- Fender that lies across a transporter's lifting beam and meets light knocks before the beam does. It isn't a stop for a moving machine.
- Datum: middle of the beam's top flange, 140 mm wide and 10 mm thick, with a web below.
- Four M6 × 16 bolts come up through 6.6 mm holes, 30 mm each way along the beam and 45 mm each way across it.
- Reach at least 400 mm from the datum, fore and aft. The machine itself ends 750 mm ahead and 640 mm behind.
- With the beam fully raised, 117 mm is free above the flange.
- Both ends get welded caps, 6 mm thick.
- Loads: own weight, starts and stops at 0.5 m/s², and knocks.
- Wet, corrosive air; 20 a year.

The bolts come from below and nobody can hold a nut inside a closed bar, so the bar's wall must take the thread. An M6 × 16 bolt has 6 mm left above the 10 mm flange. A 6 mm wall uses all of it, one full diameter.

I take 100 mm square tube in S235. Its flat face, 76 mm wide between the rounded corners, covers both bolt rows, which are 60 mm apart, and it leaves 17 mm above when the beam is at its top.

Sawn to 940 mm, it reaches 470 mm each way, or 476 mm with its caps, and stays inside the machine's length. At about 17 kg with its caps, a 0.5 m/s² start asks for only 8.5 N from the bolts. Only the lower wall is drilled and tapped, so the top sheds liquid. It is painted once the caps are welded on.

The part in build123d (millimetres):

```python
"""Dark bar: the fender's tube, without its caps.

The origin is the tube's middle, 50 above the top of the beam's flange; x runs along the beam.
"""

from build123d import *

FENDER = 100
FENDER_WALL = 6
FENDER_LENGTH = 940
FENDER_BOLTS = [(x, y) for x in (-30, 30) for y in (-45, 45)]
UP = (0, 0, 1)


def facing(point, way, x_dir=None):
    """A place whose z axis points that way."""
    return Plane(point, x_dir=x_dir, z_dir=way).location


def drill(d, points, way=UP, reach=100):
    """Holes that reach so far to both sides of their points."""
    with Locations(*[facing(point, way) for point in points]):
        Cylinder(d / 2, 2 * reach, mode=Mode.SUBTRACT)


def tube_section(plane, w, h, wall):
    """EN 10219 hollow section."""
    with BuildSketch(plane, mode=Mode.PRIVATE) as section:
        RectangleRounded(w, h, 2 * wall)
        RectangleRounded(w - 2 * wall, h - 2 * wall, wall, mode=Mode.SUBTRACT)
    return section.sketch


with BuildPart() as bar:
    extrude(tube_section(Plane.XZ, FENDER, FENDER, FENDER_WALL), amount=FENDER_LENGTH / 2, both=True)
    drill(6, [(x, y, -FENDER / 2) for x, y in FENDER_BOLTS], reach=10)

result = bar.part
```
